- Job: hold a stool's seat post at any height so that it doesn't sink under the sitter.
- Post: chromed steel, 22 mm across, sliding freely when released.
- The part stands on the flat top of the legs' collar, z = 0. The column tube, 28 mm across, sticks up through that face, and with a plastic flange on it reaches z = 12.
- A tooth on the face, 5 mm wide and 4 mm high, from radius 14.2 to 17.2, is there to stop the part turning.
- The seat's socket comes down to z = 27 at the lowest setting.
- Load: 1,500 N down the post.
- The player has only a drum key for 5.5 mm squares and can be counted on for about 4 N·m.
- Sweat and damp; 20,000 a year.

A slit ring drawn shut by one screw grips a plain post anywhere. It is a chromed zinc die casting, with the slit and nut pocket cast in and the bore reamed.

The bore is 22.1 mm, only 0.1 mm over the post, so the ring closes with little bending. An M6 screw at 4 N·m pulls 4/(0.2 × 0.006) = 3,300 N. It sits 17 mm from the axis and the ring hinges at the far wall, 14 mm the other side, so the grip is 2.2 times that. With friction of 0.15 on both halves it holds about 2,000 N after the force spent closing the ring. That still needs a test.

The top 14 mm does the gripping. Below it a skirt with a 28.5 mm bore drops over the tube and stands on the face, with 0.5 mm left above the flange. A notch fits the tooth. The nut is pressed into a hexagonal pocket, so one key is enough. The whole is 26.5 mm high.

The model, in FreeCAD:

```python
"""Height collar."""

from math import cos, radians, sin, tan
import FreeCAD as App
import Part
from FreeCAD import Vector

socket_z = -50
collar_z = -97
collar_h = 20
tooth_w = 5
tooth_h = 4
draft = 1
core_draft = 1.8
socket_gap = 0.5
clamp_z, clamp_r = socket_z - socket_gap, 17.3
clamp_h = clamp_z - collar_z - collar_h
clamp_bore, clamp_len, skirt_bore, clamp_slit = 22.1, 14, 28.5, 3
jaw_r, jaw_w, jaw_h, key_r, key_hole, nut_y = 24.5, 27, 16, 17, 6.6, 7
nut_seat = 9.92  # across the flats at the pocket's floor, where the nut is pressed in


def lean(depth, angle):
    return depth * tan(radians(angle))


def clamp_pocket():  # the nut's pocket, with a corner up and a corner down
    sections = []
    for y in (clamp_r, nut_y):
        corner_r = (nut_seat / 2 + lean(y - nut_y, draft)) / cos(radians(30))
        corners = [
            Vector(key_r + corner_r * cos(radians(a)), y, -jaw_h / 2 + corner_r * sin(radians(a)))
            for a in range(30, 390, 60)
        ]
        sections.append(Part.makePolygon(corners + corners[:1]))
    return Part.makeLoft(sections, True, True)


def clamp_core():
    """The bore, and the wider skirt below it."""
    bore = Part.makeCylinder(clamp_bore / 2, clamp_len, Vector(0, 0, -clamp_len))
    skirt_h = clamp_h - clamp_len
    skirt = Part.makeCone(
        skirt_bore / 2 + lean(skirt_h, core_draft), skirt_bore / 2, skirt_h, Vector(0, 0, -clamp_h)
    )
    return bore.fuse(skirt)


def jaw_outline(depth):
    """The outline of the jaws at a depth below z = 0, with the outer corners rounded."""
    inset = lean(depth, draft)
    x, y, r, z = jaw_r - inset, jaw_w / 2 - inset, 2 - inset, -depth
    up = Vector(0, 0, 1)
    return Part.Wire([
        Part.makeLine(Vector(0, -y, z), Vector(x - r, -y, z)),
        Part.makeCircle(r, Vector(x - r, r - y, z), up, 270, 360),
        Part.makeLine(Vector(x, r - y, z), Vector(x, y - r, z)),
        Part.makeCircle(r, Vector(x - r, y - r, z), up, 0, 90),
        Part.makeLine(Vector(x - r, y, z), Vector(0, y, z)),
        Part.makeLine(Vector(0, y, z), Vector(0, -y, z)),
    ])


def clamp_body():
    """The height collar, hanging from z = 0. Its skirt covers the top of the tube."""
    jaws = Part.makeLoft([jaw_outline(0), jaw_outline(jaw_h)], True, True)
    body = (
        Part.makeCone(clamp_r - lean(clamp_h, draft), clamp_r, clamp_h, Vector(0, 0, -clamp_h))
        .fuse(jaws)
        .cut(clamp_core())
    )
    for width, height in ((clamp_slit, clamp_h), (tooth_w + 0.4, tooth_h + 0.5)):  # the slit, and the notch for the leg collar's tooth
        foot = width / 2 + lean(height, core_draft)
        profile = Part.makePolygon([
            Vector(0, -foot, -clamp_h),
            Vector(0, foot, -clamp_h),
            Vector(0, width / 2, height - clamp_h),
            Vector(0, -width / 2, height - clamp_h),
            Vector(0, -foot, -clamp_h),
        ])
        body = body.cut(Part.Face(profile).extrude(Vector(jaw_r, 0, 0)))
    return body.cut(clamp_pocket())


key_bore = Part.makeCylinder(
    key_hole / 2, 2 * jaw_w, Vector(key_r, -jaw_w, -jaw_h / 2), Vector(0, 1, 0)
)

result = clamp_body().cut(key_bore).removeSplitter()
Part.show(result)
```
